At each end of a robot's upper arm, a ring of screw heads joins the arm's tube to a joint housing. This part covers half of that ring; two of them close round the tube.

Distances run along the tube from the housing's end face, which is Ø116.
- The metal collar has a groove Ø109 from 0 to 2 mm, a rim Ø111 to 3.5 mm, and a sleeve Ø92 to 20 mm. Beyond it the tube is Ø86.
- Ten screw heads, Ø7 and 4 mm high, stand on the rim on a Ø100 circle.
- The cover must carry on the housing's Ø116 and narrow toward the tube.
- It goes on last, from the side, and comes off for service with a screwdriver.
- It carries no load but a knock or a hand's grip. Indoors, 0 to 45 °C.
- 4,000 a year, from a mould without slides.

Two like halves need only one mould, so I give each half one clearance hole and one pilot hole. Turned round, they match, and two 2.2 mm tapping screws close a pair. ABS at about 2 mm wall is enough for a cover.

The outside is a Ø116 band, then a cone down to Ø90 at 27 mm. A bead of Ø109.6 bore lies in the collar's groove and keeps the shell from sliding along the tube. The far end has the tube's own Ø86, and the halves stop 0.3 mm apart, so the screws draw them onto it. The screw bosses sit 50.5 mm from the axis, outside the Ø92 sleeve, with wells open to the side.

The mould opens square to the seam. A true half round would end parallel to that pull, so both bores open by 5° toward the seam. That gives the mould a sloped shut-off and leads the shell onto the tube.

The part in FreeCAD (millimetres):

```python
"""Collar shell. Two like halves close round the tube and cover the collar's screws.

Z runs along the tube and counts from the joint's axis: the housing's end face is at Z = 66. The mould opens along Y.
"""

import math
import FreeCAD as App
import Part
from FreeCAD import Vector

BREAK = 0.3  # broken edge
RIM, BRANCH_R = 66, 58  # from the joint's axis to the housing's end face, and that face's radius
UPPER_TUBE = (80, 86)
COLLAR_BAND, COLLAR_END, COLLAR_NOSE_R, SHELL_WALL, SHELL_SEAM, SHELL_DRAFT = 73, 93, 45, 2, 0.15, 0.6
SHELL_SCREW, SHELL_SCREW_AT, SHELL_SEAT, SHELL_POCKET, SHELL_BOSS = (2.2, 16), (50.5, 79), 9, 4.6, 7.6
COLLAR_GROOVE_R, COLLAR_GROOVE = 54.5, 2  # a bead in the shells lies in it
SHELL_LEAD = 5  # degrees by which a shell's two bores open toward its seam


def polar(r, angle):
    return r * math.cos(math.radians(angle)), r * math.sin(math.radians(angle))


def tan(angle):
    return math.tan(math.radians(angle))


def chamfered(corners):
    """The outline through (r, z) corners; a third number chamfers its corner."""
    points = []
    for before, here, after in zip(corners[-1:] + corners[:-1], corners, corners[1:] + corners[:1]):
        for other in (before, after) if len(here) > 2 else (here,):
            share = here[2] / math.dist(here[:2], other[:2]) if len(here) > 2 else 0
            points.append((here[0] + (other[0] - here[0]) * share, here[1] + (other[1] - here[1]) * share))
    return points


def polygon_face(points):
    return Part.Face(Part.makePolygon(points + points[:1]))


def turned(corners):
    """A body of revolution about Z, from (r, z) corners."""
    face = polygon_face([Vector(r, 0, z) for r, z in chamfered(corners)])
    return face.revolve(Vector(0, 0, 0), Vector(0, 0, 1), 360)


def along_shell_screw(side, corners):
    """A body of revolution about one of a shell's two screw axes, from (r, y) corners."""
    x, z = SHELL_SCREW_AT
    face = polygon_face([Vector(side * (x + r), y, z) for r, y in corners])
    return face.revolve(Vector(side * x, 0, z), Vector(0, 1, 0), 360)


def shell_space():
    """The space between the seam and a shell's two ends, which face each other and lean for draft."""
    reach, lean = 2 * BRANCH_R, tan(SHELL_DRAFT)
    foot = RIM + SHELL_SEAM
    face = polygon_face([
        Vector(-reach, SHELL_SEAM, foot + SHELL_SEAM * lean),
        Vector(-reach, reach, foot + reach * lean),
        Vector(-reach, reach, COLLAR_END - reach * lean),
        Vector(-reach, SHELL_SEAM, COLLAR_END - SHELL_SEAM * lean),
    ])
    return face.extrude(Vector(2 * reach, 0, 0))


def pocket_outline(side, y, r):
    """A screw pocket's section at y: round about the screw, open to the outside."""
    x, z = side * SHELL_SCREW_AT[0], SHELL_SCREW_AT[1]
    out = side * (BRANCH_R + SHELL_POCKET)
    arc = Part.Arc(Vector(x, y, z + r), Vector(x - side * r, y, z), Vector(x, y, z - r)).toShape()
    sides = Part.makePolygon([Vector(x, y, z - r), Vector(out, y, z - r), Vector(out, y, z + r), Vector(x, y, z + r)])
    return Part.Wire([arc] + sides.Edges)


def shell_skin():
    foot, r, pocket, far = RIM, BRANCH_R, SHELL_POCKET / 2, 30
    skin = turned([(0, foot), (r, foot), (r, COLLAR_BAND, 1.5), (COLLAR_NOSE_R, COLLAR_END), (0, COLLAR_END)])
    skin = skin.common(shell_space())
    for side in (1, -1):
        floor = pocket_outline(side, SHELL_SEAT, pocket)
        mouth = pocket_outline(side, SHELL_SEAT + far, pocket + far * tan(1))
        skin = skin.cut(Part.makeLoft([floor, mouth], True, True))
    return skin


def shell_bore(r, z):
    """A half round that runs out to the seam in two tangents: they lead the shell on, and the mould shuts off on them."""
    (x, y), mouth = polar(r, SHELL_LEAD), r / polar(1, SHELL_LEAD)[0]
    arc = Part.Arc(Vector(x, y, z), Vector(0, r, z), Vector(-x, y, z)).toShape()
    leads = Part.makePolygon([Vector(-x, y, z), Vector(-mouth, 0, z), Vector(mouth, 0, z), Vector(x, y, z)])
    return Part.Face(Part.Wire([arc] + leads.Edges))


def shell_room():
    """The hollow, less the two bosses; one has the screw's clearance hole, the other its pilot."""
    r, bore, boss = BRANCH_R - SHELL_WALL, UPPER_TUBE[1] / 2, SHELL_BOSS / 2
    bead, back = COLLAR_GROOVE_R + BREAK, RIM + COLLAR_GROOVE
    # the bead's sloping back starts inside the bead's bore
    room = turned([(0, back - 2 * BREAK), (2 * bead - r, back - 2 * BREAK), (r, back), (r, COLLAR_BAND - 0.6),
                   (bore + 0.5, COLLAR_END - SHELL_WALL), (0, COLLAR_END - SHELL_WALL)])
    room = room.fuse([
        shell_bore(bead, RIM).extrude(Vector(0, 0, COLLAR_GROOVE)),
        shell_bore(bore, COLLAR_END).extrude(Vector(0, 0, -SHELL_WALL)),
    ])
    for side, hole in ((1, SHELL_SCREW[0] + 0.3), (-1, 0.75 * SHELL_SCREW[0])):
        room = room.cut(along_shell_screw(side, [(0, 0), (boss - 0.5, 0), (boss + 0.1, 45), (0, 45)]))
        room = room.fuse(along_shell_screw(side, [(0, 0), (hole / 2 + SHELL_SEAT * tan(SHELL_DRAFT), 0), (hole / 2, SHELL_SEAT), (0, SHELL_SEAT)]))
    return room


result = shell_skin().cut(shell_room()).removeSplitter()
Part.show(result)
```
